- Joins an upright post to the side of a conveyor. Two posts carry a light sensor beam across the belt.
- The post is an 80 × 40 mm tube with 8 mm outer corner radii. Its 80 mm face is parallel to the conveyor's side, and its lower end is 135 mm below the belt's top.
- The conveyor's side is a flat steel web 10 mm thick, from 10 to 330 mm below the belt's top. Only its outside can be reached.
- The posts must come off with hand tools.
- Worst load: a 1 kN knock along the belt, 315 mm above the belt's top, shared by two posts.
- Water and slurry run down it.
- 24 a year.

Because only the outside of the web can be reached, the screws go into threads in its 10 mm thickness, and the foot has plain holes. It is a 120 × 120 mm plate of 8 mm S235, laser cut with its holes and welded flat to the post.

Four 9 mm holes for M8 screws lie 100 mm apart across and 80 mm apart in height. That puts them 10 mm outside the 80 mm post. A socket head of 13 mm then clears the post by 3.5 mm, and the weld lies in the groove at the tube's rounded corner.

With the foot centred 80 mm below the belt's top, half the knock acts on a 395 mm lever: about 200 N·m. Each screw is 64 mm from the centre and takes up to 0.9 kN, which is light for M8.

CAD program (build123d, mm):

```python
"""Portal foot, drawn flat: the origin is its middle on the conveyor's side, Z points away from the conveyor and Y runs along the post.
Its places are measured from the floor, where the belt's top is at 805."""

from build123d import *

SIDES = (-1, 1)
CORNERS = [(a, b) for a in SIDES for b in SIDES]
RIGHT = (1, 0, 0)
BACK = (0, 1, 0)
UP = (0, 0, 1)
BELOW = (Align.CENTER, Align.CENTER, Align.MAX)


def at(x, y, z, way=UP, across=None):
    """A place whose Z points along way and whose X points along across."""
    return Plane((x, y, z), across or (BACK if way[0] else RIGHT), way).location


THIN = 8
HALF_W = 450
PORTAL_X = -160
PORTAL_FOOT, PORTAL_FOOT_AT = (120, 120), [at(PORTAL_X, s * HALF_W, 725, (0, s, 0)) for s in SIDES]
PORTAL_BOLTS = [p * Pos(a * 50, b * 40, THIN) for p in PORTAL_FOOT_AT for a, b in CORNERS]


def outline(*points):
    """A polygon of (x, y) or (x, y, corner radius)."""
    flat = [p[:2] for p in points]
    area = sum(a[0] * b[1] - a[1] * b[0] for a, b in zip(flat, flat[1:] + flat[:1]))
    with BuildSketch() as sketch:
        Polygon(*(flat if area > 0 else flat[::-1]), align=None)
        for x, y, radius in (p for p in points if len(p) == 3):
            fillet(sketch.vertices().sort_by_distance((x, y, 0))[0], radius)
    return sketch.sketch


def span(x0, x1, y0, y1, radius=0):
    return outline(*[(x, y, radius) if radius else (x, y) for x, y in ((x0, y0), (x1, y0), (x1, y1), (x0, y1))])


def rect(w, h, radius=0):
    return span(-w / 2, w / 2, -h / 2, h / 2, radius)


def drill(place, pattern, d, depth=45, start=0):
    """Holes under a pattern of screw heads, in a piece that lies at place."""
    with Locations(*[place.inverse() * p * Pos(0, 0, -start) for p in pattern]):
        Cylinder(d / 2, depth, align=BELOW, mode=Mode.SUBTRACT)


with BuildPart() as foot:
    extrude(rect(*PORTAL_FOOT, 6), THIN)
    drill(PORTAL_FOOT_AT[0], PORTAL_BOLTS[:4], 9)

result = foot.part
```
